This bracket carries the front pivot of a robot's wheel arm on top of a 4 mm steel deck. The 12 mm pin lies across, 28.5 mm above the deck's top. On it swings an arm 24 mm wide and 28 mm high, centred on the pin, with a 1.5 mm bush flange on each side; it runs backward and tilts 4.7 degrees each way. The pin has clip grooves 40 mm apart. Castor nuts, 15 mm across corners, stand 30 mm ahead of the pin, 27 mm outboard and 33 mm inboard of the arm's centre line. Under the deck, the castor's plate begins 20 mm ahead of the pin. Driving and braking pull at the pin with up to 250 N fore and aft, and bumps with about 180 N up or down. The bracket must come off from below the deck. We need 200 a year for indoor use on wet floors.

Both eyes have to line up or the pin will bind, so the fork is milled from one block of 6061-T6 and both 12 mm holes are reamed in one pass. A bent steel fork would need its eyes lined up after bending.

The block is 40 mm wide to match the clip grooves. Its slot is 27.2 mm: the arm, two flanges and 0.2 mm of play. That leaves cheeks of 6.4 mm, where half of the combined 308 N on 12 × 6.4 mm makes about 2 MPa.

The floor is 12 mm thick and lies 16.5 mm below the pin. When the arm droops by 4.7 degrees, its underside comes to 15.9 mm below the pin at the block's rear edge, so it still clears by 0.6 mm. Two M8 threads, 26 mm apart, go right through the floor and take screws from under the deck. The front one's 13 mm head ends 19.5 mm ahead of the pin, 0.5 mm short of the castor's plate. The length of 44 mm ends just short of the castor nuts. Black paint protects it from the wet. The bores, the threads, the slot's inner faces and the outer faces under the clips are masked: a coat of 0.06 mm would narrow bores and slot by 0.12 mm, which keeps the pin out and takes more than half of the arm's play. It would also widen the block by 0.12 mm, and the two clips have only 0.1 mm of play in their grooves.

The model, in CadQuery:

```python
"""Pivot seat. x points forward, y = 0 is the arm's centre line and z = 0 the floor under the robot: the deck's top lies at z = 94, the pin at x = 250, z = 122.5."""

import cadquery as cq

SIDES = (1, -1)  # ahead of the pin, behind it

DECK_Z = 90
DECK_T = 4
DECK_TOP = DECK_Z + DECK_T
WHEEL_D = 200
AXLE_Z = WHEEL_D / 2
AXLE_FLATS = 17
ARM_W = 24
ARM_H = 28
ARM_REACH = 250
ARM_LOW = AXLE_Z + AXLE_FLATS / 2
PIVOT_Z = ARM_LOW + ARM_H / 2
PIVOT = (ARM_REACH, 0, PIVOT_Z)
PIN_D = 12
BUSH_FLANGE = (22, 1.5)
SEAT, SEAT_GAP, SEAT_FLOOR = (44, 40, 42), ARM_W + 2 * BUSH_FLANGE[1] + 0.2, 12
SEAT_SCREWS = [(ARM_REACH + side * 13, 0) for side in SIDES]


def make_pivot_seat():
    gap = (
        cq.Workplane("XY", origin=(ARM_REACH, 0, DECK_TOP + SEAT_FLOOR))
        .rect(SEAT[0], SEAT_GAP)
        .extrude(SEAT[2])
    )
    pin = cq.Workplane("XZ", origin=PIVOT).circle(PIN_D / 2).extrude(SEAT[1] / 2, both=True)
    screws = (
        cq.Workplane("XY", origin=(0, 0, DECK_Z))
        .pushPoints(SEAT_SCREWS)
        .circle(8 / 2)
        .extrude(DECK_T + SEAT_FLOOR)
    )
    return (
        cq.Workplane("XY", origin=(ARM_REACH, 0, DECK_TOP))
        .box(*SEAT, centered=(True, True, False))
        .cut(gap)
        .cut(pin)
        .cut(screws)
    )


result = make_pivot_seat()
```
